Design the abutment for a chain-adjusting screw in an electric carrier's drive, 50 a year.

The drive unit stands on an 8 mm steel foot that slides on two flat steel bars, each 50 mm wide and 15 mm high. Four bolts clamp the foot once the chain is set. Take the top face and rear edge of the rear bar as datum.

- With a new chain the foot's end lies 5 mm ahead of the rear edge. It moves up to 7 mm forward as the chain wears.
- An M12 × 50 screw pushes the foot forward, away from the driven axle. Its axis is 7 mm above the bar's top. A lock nut, 18 mm across flats, holds it from behind.
- The chain pulls the unit back with up to 15 kN along the screw, if the clamping bolts slip.
- The bar is weldable, and its rear face is free.
- It works inside a closed hull, among chain oil.

With 15 kN on the screw and only a 15 mm high face to hold on to, I want a short, thick lug close to the load. It is laser-cut from 15 mm S355 plate, then drilled and tapped M12, so the screw has more than one diameter of thread without a separate nut.

The lug is 40 mm wide and 40 mm high. Its foot is level with the bar's underside, so it laps the bar's full height for welding, and it stands 25 mm above the bar.

The screw acts 7 mm above the bar's top, which bends the lug by 15,000 × 0.007 = 105 N m. Over a section of 40 × 15 mm that is 70 MPa, well inside S355.

The weld is the weaker link, as the screw pries the lug off about the bar's underside, 22 mm below its axis: 15,000 × 0.022 = 330 N m. Fillets with 6 mm legs down the two sides alone would see about 520 MPa, and a fillet on top would run into the tapped hole, whose edge is only 1 mm above the bar. So the bar's upper rear edge is first bevelled 5 mm at 45° over the lug's 40 mm, and the groove is filled and dressed flush, clear of hole and foot. Its middle is 12.5 mm above the underside, so it takes 330 / 0.0125 = 26.4 kN over 40 × 5 mm, or 132 MPa, which the weld bears even without the side fillets. The tap is run through again after welding.

There are 18 mm of plate above the screw's axis and 20 mm to each side, so the lock nut seats fully. The two upper corners are rounded to 10 mm.

The model, in FreeCAD:

```python
"""Jack lug."""

import FreeCAD as App
import Part
from FreeCAD import Vector

RAIL_TOP = 425
BAR_T = 15
FOOT_Z = RAIL_TOP + BAR_T
JACK_Z = FOOT_Z + 7
JACK_LUG_W = 40


def make_jack_lug():
    """Its screw pushes a drive unit's foot away from the axle, and backs the foot's bolts against the chain's pull.
    Drawn about the screw's axis, with y up and z to the rear: the bar's rear face is at z = 0, and its top at y = -7."""
    bottom = RAIL_TOP - JACK_Z
    top = bottom + JACK_LUG_W
    lug = Part.makeBox(JACK_LUG_W, JACK_LUG_W, BAR_T, Vector(-JACK_LUG_W / 2, bottom, 0))
    corners = [e for e in lug.Edges
               if e.CenterOfMass.y > top - 0.1 and abs(e.CenterOfMass.x) > JACK_LUG_W / 2 - 0.1]
    lug = lug.makeFillet(10, corners)
    return lug.cut(Part.makeCylinder(12 / 2, BAR_T + 2, Vector(0, 0, -1)))


result = make_jack_lug()
Part.show(result)
```
